An adjustable frame has flat-sided tubes that slide out of a case on both sides. Where a tube leaves, the opening needs closing against dirt without making the tube stiff to move.

Requirements:

- Datum: the end face of the metal sleeve that carries the tube, with Z outward along the tube. The part is fixed to this face.
- Tube: 16 x 22 mm with 3 mm corner radii, its flats milled to 15.8 x 21.8 mm and its corners left as they were; hard-anodised, sliding 40 mm. Its back carries engraved marks 0.3 mm deep, each 8 mm long across the tube and 1 mm wide, 10 mm apart.
- The case's opening is round, 27 mm in diameter and concentric with the tube. Its wall is 1.4 mm thick and ends at Z = 5 mm.
- The opening is split across its middle by the case's seam. The tube stands turned by 19 degrees to that seam.
- The sleeve takes all load; this part takes none.
- Splashes, dust and grit, IP54. Users adjust the width daily.
- 4,000 a year, two in each product.

Two jobs pull against each other: a tight fit in the case and a loose one on the tube. A soft TPU moulding does both.

Outside it is a disc of 27.3 mm, so the two halves of the case squeeze it by 0.1 mm all round as they close. Being round, it fits whatever the angle between tube and seam. It is 5 mm long, from the sleeve to the outside of the wall.

The bore follows the tube with 0.2 to 0.25 mm of play on the flats and 0.1 to 0.15 mm at the corners, because rubber gripping over the full length would drag. Only a lip wipes the tube. It reaches 1.5 mm further out, is 0.5 mm thick, and closes to 0.1 mm a side under the tube's flats and 0.2 mm under its corners. That thin it bends easily, and it pushes grit off as the tube slides in.

It cannot close an open mark. Over one it sinks in by 0.1 mm at most, which would leave a gap 0.2 mm high and 8 mm wide for dust and water. The tube's designer is therefore asked to have the marks filled with enamel after anodising, flush or up to 0.05 mm low. The lip's 0.1 mm takes that up, and nothing stands proud to rub in the sleeve.

The bore narrows all the way to the lip, so the core draws out freely.

The model, in CadQuery:

```python
"""Tube guide. Soft: the shells squeeze its outside. The tube runs free in it, and only a thin lip wipes it."""

import cadquery as cq

RAW_TUBE = (16, 22, 3)
TUBE_STOCK = 0.1
TUBE = (RAW_TUBE[0] - 2 * TUBE_STOCK, RAW_TUBE[1] - 2 * TUBE_STOCK, RAW_TUBE[2] - TUBE_STOCK)
SLEEVE_L = 176
BACK_W = 186
TUBE_HOLE = 27


def tube_section(z, more=0):
    section = cq.Sketch().rect(TUBE[0] + 2 * more, TUBE[1] + 2 * more).vertices().fillet(TUBE[2] + more).reset()
    return section.moved(cq.Location(cq.Vector(0, 0, z)))


GUIDE_L, GUIDE_PLAY, WIPER = (BACK_W - SLEEVE_L) / 2, 0.2, (1.5, 0.5, -0.1)


def guide_bore():
    return (
        cq.Workplane("XY")
        .placeSketch(
            tube_section(0, GUIDE_PLAY + 0.05),
            tube_section(GUIDE_L, GUIDE_PLAY),
            tube_section(GUIDE_L + WIPER[0], WIPER[2]),
        )
        .loft(ruled=True)
    )


length, thickness, grip = WIPER
lip = (
    cq.Workplane("XY")
    .placeSketch(
        tube_section(GUIDE_L, GUIDE_PLAY + thickness),
        tube_section(GUIDE_L + length, grip + thickness),
    )
    .loft()
)
guide = (
    cq.Workplane("XY")
    .circle((TUBE_HOLE + 0.3) / 2)
    .extrude(GUIDE_L, taper=0.6)
    .union(lip)
    .cut(guide_bore())
)

result = guide
```
